Grippers are bolted to this part, the last piece of a small robot arm. It also closes the hollow tool end, which holds a circuit board.

- Tool side: ISO 9409-1-50-4-M6, so four M6 threads on a 50 mm circle, a 31.5 H7 recess, a 6 H7 dowel hole on the same circle and a 63 mm boss.
- Arm side: a turned body, 80 mm outside with a 62 mm bore. Its end face lies 12 mm behind the tool face.
- That face has eight M3 threads on a 71 mm circle, the first 22.5° from the tool's dowel hole. A 3 mm dowel on the same circle, opposite that hole, stands 3.5 mm out.
- Load: 5 kg, and up to 28 N m when the wrist drives at its peak.
- Dust must not get in through the threads.
- Number needed: 50 a year.

Nearly every surface is round about one axis, so the flange is turned from 6061-T6 bar and then drilled on a mill.

A 2 mm spigot of 61.96 mm centres it in the body's bore. An 80 mm rim, 6 mm thick, takes the eight M3 screws. Their heads sink 3.2 mm into 6 mm counterbores, which just miss the 63 mm boss, by 1 mm. At 28 N m the most loaded screw sees 4 × 28,000 / (8 × 71) = 197 N, little for an M3.

Behind the boss the metal is 14 mm thick. The M6 threads are 7.5 mm deep and their core holes 10.5, so 3.5 mm stays closed behind them. The 6 mm recess also has a solid floor, and no tool hole opens into the electronics.

The 3 mm dowel enters a reamed hole 4 mm deep. It sets the angle of the tool face, which the screws' clearance would leave loose.

CAD program (FreeCAD, mm):

```python
"""Tool flange. z runs out toward the tool, from the axis of J5, the arm's last joint but one; the tool face is at z = 100."""

import math
import FreeCAD as App
import Part
from FreeCAD import Vector

TOOL_FACE = 100  # from the J5 axis
LEAD_IN = 0.5
SLIP = 0.04  # play of a pilot, off its diameter
PIN_PLAY = 0.03  # a dowel is pressed into one piece, and the other's hole is reamed this much over


class SMALL:
    """Module of J4 to J6."""
    d = 80
    dowel_d = 3


TOOL_D, TOOL_PCD, TOOL_M, TOOL_RECESS, TOOL_RECESS_DEEP, TOOL_PIN = 63, 50, 6, 31.5, 6, 6
TOOL_STEP, TOOL_RIM, TOOL_SPIGOT = 6, 6, 2
TOOL_THREAD = 7.5
TOOL_PIN_DEEP = 7
TOOL_SCREW_PCD = 71
TOOL_SCREW_N = 8
TOOL_SCREW_M = 3
TOOL_SCREW_SUNK = 3.2
TOOL_ROOM = 62
TOOL_DOWEL_OUT = 4
TOOL_BODY_END = TOOL_FACE - TOOL_STEP - TOOL_RIM
PITCH = {2: 0.4, 2.5: 0.45, 3: 0.5, 4: 0.7, 5: 0.8, 6: 1, 8: 1.25, 12: 1.75}
CLEAR = {2.5: 2.9, 3: 3.4, 4: 4.5, 5: 5.5, 6: 6.6, 8: 9}
CAP_HEAD = {2.5: (4.5, 2), 3: (5.5, 2.5), 4: (7, 3), 5: (8.5, 4), 6: (10, 5), 8: (13, 6)}  # ISO 4762: diameter, key
UP = Vector(0, 0, 1)
DOWN = Vector(0, 0, -1)


def polar(r, angle):
    return r * math.cos(math.radians(angle)), r * math.sin(math.radians(angle))


def circle_of(pcd, count, z=0, start=0):
    """Places evenly round a bolt circle."""
    return [Vector(*polar(pcd / 2, start + 360 * k / count), z) for k in range(count)]


def chamfered(outline):
    """The points (radius, z) of an outline whose corners are (diameter, z), with a chamfer as a third number."""
    corners = [Vector(c[0] / 2, 0, c[1]) for c in outline]
    points = []
    for k, corner in enumerate(corners):
        if len(outline[k]) == 2:
            points.append(corner)
        else:
            points += [corner + (other - corner).normalize() * outline[k][2] for other in (corners[k - 1], corners[(k + 1) % len(corners)])]
    return points


def half_section(outline):
    """The face that a turned piece is revolved from."""
    points = chamfered(outline)
    return Part.Face(Part.makePolygon(points + [points[0]]))


def drill(shape, places, d, depth, direction=DOWN):
    return shape.cut([Part.makeCylinder(d / 2, depth, place, direction) for place in places])


def tap_blind(shape, places, m, depth):
    """A thread of that depth, in a core hole three pitches deeper."""
    shape = drill(shape, places, m, depth)
    return drill(shape, places, m - PITCH[m], depth + 3 * PITCH[m])


def counterbore(m):
    return CAP_HEAD[m][0] + 0.5


def tool_screw_places(z):
    return circle_of(TOOL_SCREW_PCD, TOOL_SCREW_N, z, 180 / TOOL_SCREW_N)


def tool_dowel(z):
    return circle_of(TOOL_SCREW_PCD, 1, z, 180)


def tool_flange_outline():
    back, step, floor = TOOL_BODY_END - TOOL_SPIGOT, TOOL_FACE - TOOL_STEP, TOOL_FACE - TOOL_RECESS_DEEP
    return [
        (0, back), (TOOL_ROOM - SLIP, back, LEAD_IN), (TOOL_ROOM - SLIP, TOOL_BODY_END), (SMALL.d, TOOL_BODY_END, 0.3), (SMALL.d, step, LEAD_IN),
        (TOOL_D, step), (TOOL_D, TOOL_FACE, LEAD_IN), (TOOL_RECESS, TOOL_FACE, LEAD_IN), (TOOL_RECESS, floor), (0, floor)]


TOOL_PLACES, TOOL_PIN_PLACE = circle_of(TOOL_PCD, 4, TOOL_FACE, 45), circle_of(TOOL_PCD, 1, TOOL_FACE)

part = half_section(tool_flange_outline()).revolve(Vector(0, 0, 0), UP, 360)
part = tap_blind(part, TOOL_PLACES, TOOL_M, TOOL_THREAD)
part = drill(part, TOOL_PIN_PLACE, TOOL_PIN, TOOL_PIN_DEEP)
part = drill(part, tool_screw_places(TOOL_FACE - TOOL_STEP), counterbore(TOOL_SCREW_M), TOOL_SCREW_SUNK)
part = drill(part, tool_screw_places(TOOL_FACE - TOOL_STEP), CLEAR[TOOL_SCREW_M], TOOL_RIM)
part = drill(part, tool_dowel(TOOL_BODY_END), SMALL.dowel_d + PIN_PLAY, TOOL_DOWEL_OUT, UP)

result = part
Part.show(result)
```
